This part fixes a 4.5 kg hydraulic control unit to a press and holds its valve cartridge. We need 300 a year. Datum: bore axis and press face, y up, x to the right as seen from the press, depths backward.

- Press: M8 at (±29, ±42); Ø5 pin at (-30, -32), 7 mm long; Ø15 leak-oil bush at (-16.5, 36), 6 mm deep. A return-oil spigot needs a 2.5 mm recess: radius 30, sides leaning in 12°, flat end at y -47, corners R7.
- Cartridge, inserted from behind: Ø45, then Ø46 from 9.7 mm; collar Ø56 from 14.7 mm. O-rings seal at 4.9 and 12.2 mm. Leak oil arrives between 7.2 and 9.7 mm and must reach the bush.
- A Ø3 dowel at (0, 26) stops the collar turning.
- A block, its face at 21.7 mm, clamps the 4 mm collar through the rim of a seal carrier, Ø56 and 3 mm thick, with M5 screws at (±29, ±17). It must not touch this part.

Room: 80 x 110 mm. Expect punching shock and oil.

The part joins accurate bores to a flat sealing face, so I mill it from C45, grind the face and phosphate it. The plate is 72 x 98 x 21.5 mm. That leaves 0.2 mm to the block, whose screws then clamp only the cartridge's stack.

From behind, the bore steps from Ø56.2 to Ø46 and Ø45. The cone between the last two leads the front O-ring in. The collar rests on the first step, 6.8 mm deep.

Leak oil leaves through a Ø3 hole drilled in from the top edge until it breaks into the Ø46 bore. A Ø2 hole joins it to the bush seat, and the outer end is widened to Ø4 for a plug. One straight drilling avoids an angled one.

A crescent pocket, 10 mm deep from the press face, gathers return oil in the narrow end of the recess. It stops 3 mm short of the plate's edge. The M8 holes are Ø9 and go right through, so the screws enter from behind.

The part in OpenSCAD (millimetres):

```openscad
// Flange. z = 0 is its back, and z rises to the press face at 21.5; x and y are the brief's.

$fn = 120;

EPS = 0.01;
EDGE = 0.5;  // edge break and lead-in
PRESS = 0.02;  // comes off the seat of the pressed dowel
REAM_STOCK = 0.2;
PITCH = 0.8;  // of the M5 threads
CLEAR = 9;  // for M8
DRILL_PAST = 3;  // pitches of core hole under a blind thread
BLOCK_M = 5;
FLANGE_H = 21.5;
CLAMP_GAP = 0.2;  // the block stands off the flange, so that its screws clamp carrier and cartridge
BLOCK_SCREWS = [for (i = [-1, 1], j = [-1, 1]) [i * 29, j * 17]];
BLOCK_TAP = 11;
FLANGE_L = 72;
FLANGE_W = 98;
FLANGE_CORNER_R = 1;
MOUNT_HOLES = [for (i = [-1, 1], j = [-1, 1]) [i * 29, j * 42]];  // for M8
LOCATING_HOLE = [-30, -32];
LOCATING_D = 5;
LOCATING_DEPTH = 8;
BUSH_SEAT = [-16.5, 36];  // the leak-oil port, for the machine's sealing bush
BUSH_SEAT_D = 15;
BUSH_SEAT_DEPTH = 6;
DRAIN_D = 3;  // drilled in from the top edge and plugged there
DRAIN_L = 35;
DRAIN_PLUG_D = 4;
DRAIN_PLUG_L = 4;
RECESS_R = 30;
RECESS_LEAN = 12;
RECESS_END = 47;
RECESS_CORNER_R = 7;
RECESS_DEPTH = 2.5;
TANK_LEDGE = 1;
TANK_END_R = 3.2;
TANK_DEPTH = 10;
DOWEL_D = 3;
DOWEL_Y = 26;
DOWEL_HOLE = 9;
CARRIER_RIM_H = 3;
CART_D = 45;
COLLAR_D = 56;
COLLAR_H = 4;
COLLAR_PLAY = 0.2;
FOOT_D = 46;  // a step larger, so that no O-ring is pushed across the flange's drain hole
LEAK_GROOVE = [9, 11.5];
LEAK_CROSS_D = 2;

FLANGE_CBORE = CARRIER_RIM_H + COLLAR_H - CLAMP_GAP;
FLANGE_STEP = CARRIER_RIM_H + LEAK_GROOVE[1] - CLAMP_GAP;
DRAIN_Z = FLANGE_STEP - DRAIN_D / 2 - 0.1;
DRAIN_MOUTH = [BUSH_SEAT[0], FLANGE_W / 2, DRAIN_Z];

// Holes go down from z = 0.
module hole(d, depth) {
    translate([0, 0, -depth]) cylinder(d = d, h = depth + EPS);
}

// A blind metric thread with its core hole.
module tapped(d, depth) {
    hole(d, depth);
    hole(d - PITCH, depth + DRILL_PAST * PITCH);
}

module lead_in(d, size = EDGE) {
    translate([0, 0, -2 * size])
        cylinder(r1 = d / 2 - size, r2 = d / 2 + size + EPS, h = 2 * size + EPS);
}

module recess_outline(inset = 0) {
    y = RECESS_END - RECESS_CORNER_R;
    x = (RECESS_R - RECESS_CORNER_R - y * sin(RECESS_LEAN)) / cos(RECESS_LEAN);
    hull() {
        circle(RECESS_R - inset);
        for (side = [-1, 1])
            translate([side * x, -y]) circle(RECESS_CORNER_R - inset);
    }
}

// The crescent that gathers the return oil.
module tank_outline() {
    offset(r = TANK_END_R) offset(delta = -TANK_END_R)
        difference() {
            recess_outline(TANK_LEDGE);
            circle(RECESS_R - TANK_LEDGE);
        }
}

module flange_outline(inset = 0) {
    offset(r = FLANGE_CORNER_R - inset)
        square([FLANGE_L - 2 * FLANGE_CORNER_R, FLANGE_W - 2 * FLANGE_CORNER_R], center = true);
}

module blank() {
    hull() {
        linear_extrude(FLANGE_H) flange_outline(EDGE);
        translate([0, 0, EDGE]) linear_extrude(FLANGE_H - 2 * EDGE) flange_outline();
    }
}

// The stepped seat of collar, foot and cartridge, from the back to the recess.
module bore() {
    collar_r = (COLLAR_D + COLLAR_PLAY) / 2;
    foot_r = FOOT_D / 2;
    cart_r = CART_D / 2;
    floor_z = FLANGE_H - RECESS_DEPTH;
    rotate_extrude()
        polygon([
            [0, -EPS],
            [collar_r + EDGE + EPS, -EPS],
            [collar_r, EDGE],
            [collar_r, FLANGE_CBORE],
            [foot_r + 2 * EDGE, FLANGE_CBORE],
            [foot_r, FLANGE_CBORE + 2 * EDGE],
            [foot_r, FLANGE_STEP],
            [cart_r, FLANGE_STEP + foot_r - cart_r],
            [cart_r, floor_z - EDGE],
            [cart_r + EDGE + EPS, floor_z + EPS],
            [0, floor_z + EPS]
        ]);
}

difference() {
    blank();

    translate([0, 0, FLANGE_H - RECESS_DEPTH])
        linear_extrude(RECESS_DEPTH + EPS) recess_outline();
    translate([0, 0, FLANGE_H - TANK_DEPTH])
        linear_extrude(TANK_DEPTH + EPS) tank_outline();

    translate([0, 0, FLANGE_H]) {
        for (p = MOUNT_HOLES)
            translate(p) {
                hole(CLEAR, FLANGE_H + EPS);
                lead_in(CLEAR);
            }
        translate(LOCATING_HOLE) {
            hole(LOCATING_D, LOCATING_DEPTH);
            hole(LOCATING_D - REAM_STOCK, LOCATING_DEPTH + 1);
            lead_in(LOCATING_D);
        }
        translate(BUSH_SEAT) {
            hole(BUSH_SEAT_D, BUSH_SEAT_DEPTH);
            lead_in(BUSH_SEAT_D);
            hole(LEAK_CROSS_D, FLANGE_H - DRAIN_Z);
        }
    }

    translate(DRAIN_MOUTH) rotate([-90, 0, 0]) {
        hole(DRAIN_D, DRAIN_L);
        hole(DRAIN_PLUG_D, DRAIN_PLUG_L);
    }

    bore();

    for (p = BLOCK_SCREWS)
        translate(p) rotate([180, 0, 0]) tapped(BLOCK_M, BLOCK_TAP);

    translate([0, DOWEL_Y, FLANGE_CBORE]) rotate([180, 0, 0]) {
        hole(DOWEL_D - PRESS, DOWEL_HOLE);
        hole(DOWEL_D - REAM_STOCK, DOWEL_HOLE + 1);
    }
}
```
